- For the shortest strut of a bone fixator: the part closes the top of the adjusting nut and is the upper stop of its lock sleeve.
- Datum: the foot of the nut, heights upwards.
- Nut: a round nose, 8.35 mm diameter, from 28 to 31.2 mm, with a flat end around a 6.2 mm bore. Two opposite keyways, 1.5 mm wide, run up its sides to 30.25 and 30.75 mm.
- Sleeve: 13 mm outside, 10.5 mm bore from its top down to 27.8 mm, narrower below. Its top edge rests at 29.95 mm, and it slides down from there.
- A 6 mm threaded rod runs through the middle.
- The fork on that rod comes down to 32.5 mm when the strut is shut. Nothing may touch it.
- Fingers push the sleeve up against this part, which must stay on for good.
- Sweat, wipes. 800 a year.

Height is the scarce thing: only 2.55 mm lies between the sleeve's top and the fork. The flange is 2 mm thick, from 30 to 32 mm, so it stops the sleeve with 0.05 mm of play and clears the fork by 0.5 mm. At 13.5 mm across it covers the sleeve's rim.

There is no height for a screw or clip, so the cap is pressed on. Its 8.3 mm bore grips the 8.35 mm nose over most of its 3.2 mm depth. The bore's floor seats flat on the end of the nut, on about 17 mm², which sets height and squareness without a gauge.

The hub around the bore is 10.4 mm in diameter and reaches down inside the sleeve's 10.5 mm bore. A 6.2 mm hole lets the rod through.

The cap is turned complete from 303 bar. Fingers load it little; the press fit loads it most. If the hub stayed elastic, 0.05 mm of interference would press on it with about 145 MPa and stretch it with about 650 MPa, against a yield of some 240 MPa for annealed 303. So the hub yields a little as it goes on, and so does the nose, which is of the same steel, about as thin, and cut by the keyways. Even if the nose gave way by the whole 0.05 mm, its 6.2 mm bore would close by less than 0.07 mm, and the 6 mm rod would still run free. The stretch is under 0.6%, which free-machining 303 takes without cracking, and the hub keeps its grip. A cap that has been pulled off is not used again.

The model, in CadQuery:

```python
"""Cap for the nut of the shortest strut. z = 0 is the lower end of its hub, 28 mm above the foot of the nut."""

import cadquery as cq

EDGE = 0.3
BORE = 6.2
STEM_TOP = 28
NUT_H = 31.2
CAP_D = 13.5
CAP_H = 2
HUB_D, HUB_H, HUB_BORE = 10.4, 2, 8.3
HUB_DEPTH = NUT_H - STEM_TOP  # the cap is pressed on until the floor of its bore sits square on the end of the nut


def half_section(*points):
    """A lathe section through (radius, z) points."""
    return cq.Workplane("XZ").polyline(points).close()


r, hub, bore, top = CAP_D / 2, HUB_D / 2, HUB_BORE / 2, HUB_H + CAP_H
section = half_section((bore, EDGE), (bore + EDGE, 0), (hub - EDGE, 0), (hub, EDGE), (hub, HUB_H), (r - EDGE, HUB_H), (r, HUB_H + EDGE), (r, top - EDGE), (r - EDGE, top),
                       (BORE / 2, top), (BORE / 2, HUB_DEPTH), (bore, HUB_DEPTH))
cap = section.revolve(360, (0, 0, 0), (0, 1, 0))

result = cap
```
